- Takes 1200 W out of a tank of water at 20 °C, with refrigerant R410A boiling inside it at 0 °C.
- Datum: tank axis, at the floor's upper face.
- Tank: 168 mm inside; lid's top at 211 mm.
- The lid passes two 8 mm pipes, at (25, −21) and (−43, 64). Both must end 30 mm above it, for brazing.
- A 5 mm temperature probe hangs at (5, 46), down to 67 mm.
- Water may fall to 157 mm before the chiller stops; the full duty must still be met there.
- Count on 500 W/m²K from still water.
- Pressure up to 42 bar.
- 120 a year.

Surface comes first: 1200 / (500 × 20) = 0.12 m², all of it under the lowest water. Thirteen turns of 8 mm tube at 64 mm radius, with the wet part of the leads, give 0.138 m² and so about 1380 W.

At 11 mm pitch there is 3 mm of water between turns, and the top turn ends at 155.5 mm, just below the stop level. The coil is 136 mm across, and the probe hangs inside it.

One lead drops through the middle and joins the lowest turn; the other leaves the top turn and rises near the wall. Their bends have a 25 mm radius, three times the tube. There is no joint under water to leak: the whole coil is 5.7 m long and comes from one 6 m length of soft copper.

The 1 mm wall sees 4.2 × 7 / 2 = 15 MPa at 42 bar.

The model, in CadQuery:

```python
"""Evaporator coil, on the tank's axis. z = 0 is the tube's centre where the lowest turn begins, 8.5 mm above the tank floor's upper face."""

import cadquery as cq

PLATE = 1.5
TANK_Z = 200
TANK_H = 208
TANK_LID_T = 3
TANK_TOP = TANK_Z + PLATE + TANK_H + TANK_LID_T
EVAP_R, EVAP_D, EVAP_WALL, EVAP_PITCH, EVAP_TURNS, EVAP_BEND, EVAP_RUN, EVAP_GRIP = 64, 8, 1, 11, 13, 25, 60, 18
EVAP_Z, EVAP_TOP = TANK_Z + 10, TANK_TOP + 30
EVAP_IN, EVAP_OUT = (EVAP_BEND, EVAP_R - EVAP_BEND - EVAP_RUN), (-EVAP_GRIP - EVAP_BEND, EVAP_R)
Y = cq.Vector(0, 1, 0)
Z = cq.Vector(0, 0, 1)


def piped(plane, origin, path, d, bore, frenet=False):
    section = cq.Workplane(plane, origin=origin).circle(d / 2).circle(bore / 2)
    return section.sweep(path, isFrenet=frenet)


top, rise = EVAP_TOP - EVAP_Z, EVAP_PITCH * EVAP_TURNS
size = (EVAP_D, EVAP_D - 2 * EVAP_WALL)

turns = cq.Wire.makeHelix(EVAP_PITCH, rise, EVAP_R).rotate(cq.Vector(0, 0, 0), Z, 90)
coil = piped("YZ", (0, EVAP_R, 0), turns, *size, frenet=True)

drop_end = cq.Vector(*EVAP_IN, EVAP_BEND)
run_start = cq.Vector(EVAP_IN[0], EVAP_IN[1] + EVAP_BEND, 0)
run_end = cq.Vector(EVAP_BEND, EVAP_R - EVAP_BEND, 0)
lead_in = cq.Wire.assembleEdges(
    [
        cq.Edge.makeLine(cq.Vector(*EVAP_IN, top), drop_end),
        cq.Edge.makeTangentArc(drop_end, -Z, run_start),
        cq.Edge.makeLine(run_start, run_end),
        cq.Edge.makeTangentArc(run_end, Y, cq.Vector(0, EVAP_R, 0)),
    ]
)
coil = coil.union(piped("XY", (*EVAP_IN, top), lead_in, *size))

lead_out = (
    cq.Workplane("XZ", origin=(0, EVAP_R, 0))
    .moveTo(0, rise)
    .lineTo(-EVAP_GRIP, rise)
    .tangentArcPoint((EVAP_OUT[0], rise + EVAP_BEND), relative=False)
    .lineTo(EVAP_OUT[0], top)
)
coil = coil.union(piped("YZ", (0, EVAP_R, rise), lead_out, *size))

result = coil
```
